- Job: hold the power socket and the data socket of a bed-mounted robot arm, facing down through its base.
- Base: a window 78 × 38 mm with fully rounded ends. The panel lies on the face above it, on M3 threads at (±37, ±15) from the window's centre.
- Sockets: two, each with an M16 × 1.5 panel thread 9 mm long, entering from below, and a 3 mm nut on top.
- Plugs are screwed on by hand from below, so fingers need room round both.
- One plug may be pulled with 50 N.
- Indoors, wiped with disinfectant now and then.
- Room on the base: 86 mm along the window, 41 mm across it.
- Quantity: 50 a year.

Everything here lies in one plane, so a flat laser-cut blank does the job, with no bend and no tool to pay for. It is 5052-H32, 2 mm thick and anodised against the disinfectant.

The sockets sit at ±20 mm, the centres of the window's round ends. Each plug then has 19 mm of free radius round its end, the most this window can give. The holes are 16.2 mm for the M16 threads. Plate and nut take 5 of the thread's 9 mm.

The outline is 84 × 40 mm with 3 mm corners: it covers the window by 1 mm along the sides and 3 mm at the ends, and leaves 5 mm from each screw's centre to the edge. A 50 N pull on one socket bends the section through its hole to 50 × 17 × 57 / 74 = 655 N mm. Over (40 - 16.2) × 2² / 6 = 15.9 mm³ that is 41 MPa, which 5052-H32 bears easily.

The part in build123d (millimetres):

```python
"""Socket plate. The window's centre is at (0, 76), with x along the window; z = 0 is the underside, which lies on the base."""

from build123d import *

def both_sides(*points):
    return [(side * x, z) for x, z in points for side in (1, -1)]


SOCKETS = both_sides((20, 76))
SOCKET_SCREWS = both_sides((37, 61), (37, 91))
SOCKET_PLATE_T = 2
CLEARANCE = {2.5: 2.9, 3: 3.4, 4: 4.5, 5: 5.5, 6: 6.6}  # ISO 273
ADD = Mode.ADD
CUT = Mode.SUBTRACT
Z = Vector(0, 0, 1)


def outline(points, radius=0):
    """A polygon with rounded corners."""
    turn = sum(a[0] * b[1] - a[1] * b[0] for a, b in zip(points, [*points[1:], points[0]]))
    with BuildSketch() as s:
        Polygon(*(points if turn > 0 else points[::-1]), align=None)
        if radius:
            fillet(s.vertices(), radius)
    return s.sketch


def oblong(x0, x1, y0, y1, radius=0):
    return outline([(x0, y0), (x1, y0), (x1, y1), (x0, y1)], radius)


def disc(r, *centres):
    with BuildSketch() as s:
        with Locations(*(centres or [(0, 0)])):
            Circle(r)
    return s.sketch


def along_z(sketch, z0, z1, mode=ADD):
    extrude(Plane.XY.offset(min(z0, z1)) * sketch, amount=abs(z1 - z0), dir=Z, mode=mode)


(x, y0), (_, y1) = SOCKET_SCREWS[::2]
with BuildPart() as p:
    along_z(oblong(-x - 5, x + 5, y0 - 5, y1 + 5, 3), 0, SOCKET_PLATE_T)
    along_z(disc(8.1, *SOCKETS) + disc(CLEARANCE[3] / 2, *SOCKET_SCREWS), 0, SOCKET_PLATE_T, CUT)  # M16 x 1.5 panel threads

result = p.part
```
